Each wing of our drone is held to a plywood deck in the fuselage by four M6 bolts. Design the piece that sits on each bolt between wing and deck.

Measured along the bolt from the metal mount inside the wing:
- 0: flat face of the mount, tapped M6.
- Up to 11 mm: the wing's skin crosses, with a 15 mm hole.
- 20 mm: near face of the deck, which is 9 mm thick and has a 10.2 mm hole.
- Beyond the deck: a washer, 18 mm outside and 6.4 mm inside, then the bolt's head.

In a 3.8 g pull-up a bolt position carries about 450 N, pushing on one wing and pulling on the other. The bolts must keep their tension for years in damp and dry air. Eight to an aircraft makes 480 a year.

Wood shrinks and creeps, so a bolt that squeezes the deck would slacken. I let metal carry the clamp load instead: the spacer goes right through the deck, and the washer lands on its end.

The body is 14 mm across and 20 mm long, which passes the skin's hole with 0.5 mm all round. A sleeve of 10 mm continues for 9 mm, the deck's own thickness. The bore is 6.6 mm throughout.

The deck needs a seat, so the body ends in a flange, 21 mm across and 2.5 mm thick. It leaves about 265 mm² on the wood, or 1.7 MPa at 450 N. The flange lies clear of the skin.

Everything is round about one axis, so it is turned from 6061 bar and drilled in the same machine. The two end rims have 0.3 mm chamfers.

CAD program (OpenSCAD, mm):

```openscad
// Wing spacer. The deck lies on its flange; its sleeve passes through, so that the bolt clamps metal only.

$fn = 96;

PLY_DECK = 9;
CLEAR_6 = 6.6;  // ISO 273 clearance hole
SPACER_D = 14;
SPACER_L = 20;
SPACER_FLANGE = [21, 2.5];  // diameter, thickness
SLEEVE_D = 10;
CHAMFER = 0.3;

module spacer() {
    bore = CLEAR_6 / 2;
    body = SPACER_D / 2;
    flange = SPACER_FLANGE[0] / 2;
    sleeve = SLEEVE_D / 2;
    top = SPACER_L + PLY_DECK;

    rotate_extrude()
        polygon([
            [bore, 0],
            [body - CHAMFER, 0],
            [body, CHAMFER],
            [body, SPACER_L - SPACER_FLANGE[1]],
            [flange, SPACER_L - SPACER_FLANGE[1]],
            [flange, SPACER_L],
            [sleeve, SPACER_L],
            [sleeve, top - CHAMFER],
            [sleeve - CHAMFER, top],
            [bore, top]
        ]);
}

spacer();
```
